- Protects the top of a classroom controller board, 90 x 60 mm, while pupils watch its lamps, press its buttons and plug in leads.
- Datum: the board's centre, with the rear edge toward +y.
- It rests on four hexagon posts, 5.5 mm across flats, on 84 x 54 mm centres, 6 mm above the board. M3 screws enter them from above.
- A row of connectors, 8.5 to 10 mm high, spans x = -36.8 to 36.8 and y = 21.2 to 29. Wires enter some from the rear and plugs go in from above.
- An 8 x 8 lamp field at 5.7 mm pitch is centred at x = 0, y = -4, and must be seen.
- Two buttons at x = -29 and 29 need finger room about 10 mm wide, from the front edge to y = -15.
- 1,000 a year, low cost.

The lamps must show through, so the cover is clear acrylic, 2 mm thick and laser-cut. It matches the board at 90 x 60 mm, with 3 mm corners and four 3.2 mm holes over the posts.

The connectors are taller than the 6 mm gap, so they need an opening. I cut it 75.1 mm wide and open to the rear, which leaves 0.8 mm round the row and lets wires in from behind. What remains at each rear corner is an arm 7.4 mm wide, with 2.8 mm between the post hole and the opening. It rests on its post.

At the front, two notches, 11 mm wide and 16 deep, let a finger reach the buttons. The lamp field between them stays covered. Inner corners have a 1 mm radius, because acrylic cracks from sharp ones.

CAD program (CadQuery, mm):

```python
"""Top cover."""

import cadquery as cq

M3_HOLE = 3.2
BOARD_L, BOARD_W, BOARD_R = 90, 60, 3
COVER_T = 2
POST_PITCH = (84, 54)
PITCH = 2.54  # headers and plugs
HEADER_Y, HEADER_ROWS = 25, 3  # rows from the front: signal, 5 V, ground
HEADER_COLUMNS = {"servo": 4, "black": 12}
SOCKET_ENDS = 0.5  # a socket block's end walls
TERMINAL_POLES = {"short": 2, "blue": 4}  # screw terminals, with the wires' side to the rear
TERMINAL_PITCH = 5
BLOCK_L = {"short": TERMINAL_POLES["short"] * TERMINAL_PITCH, "servo": HEADER_COLUMNS["servo"] * PITCH,
           "blue": TERMINAL_POLES["blue"] * TERMINAL_PITCH, "black": HEADER_COLUMNS["black"] * PITCH + SOCKET_ENDS}  # from left to right
BLOCK_GAP = 0.8
HEADER_L = sum(BLOCK_L.values()) + (len(BLOCK_L) - 1) * BLOCK_GAP
HEADER_ROOM = 0.8  # between headers and cover
BUTTON_X = 29
NOTCH_W, NOTCH_DEEP = 11, 16  # in the top cover, over each button


def controller_outline():
    """The outline and post holes that board and covers share."""
    return (
        cq.Sketch()
        .rect(BOARD_L, BOARD_W)
        .vertices()
        .fillet(BOARD_R)
        .reset()
        .rarray(*POST_PITCH, 2, 2)
        .circle(M3_HOLE / 2, mode="s")
        .reset()
    )


header_opening = (
    cq.Workplane("XY")
    .box(HEADER_L + 2 * HEADER_ROOM, BOARD_W / 2, COVER_T, centered=(True, False, False))
    .edges("|Z")
    .fillet(COVER_T / 2)
    .translate((0, HEADER_Y - HEADER_ROWS * PITCH / 2 - HEADER_ROOM, 0))
)
notch = (
    cq.Workplane("XY")
    .box(NOTCH_W, 2 * NOTCH_DEEP, COVER_T, centered=(True, True, False))
    .edges("|Z")
    .fillet(COVER_T / 2)
)

cover = (
    cq.Workplane("XY")
    .placeSketch(controller_outline())
    .extrude(COVER_T)
    .cut(header_opening)
    .cut(notch.translate((-BUTTON_X, -BOARD_W / 2, 0)))
    .cut(notch.translate((BUTTON_X, -BOARD_W / 2, 0)))
)

result = cover
```
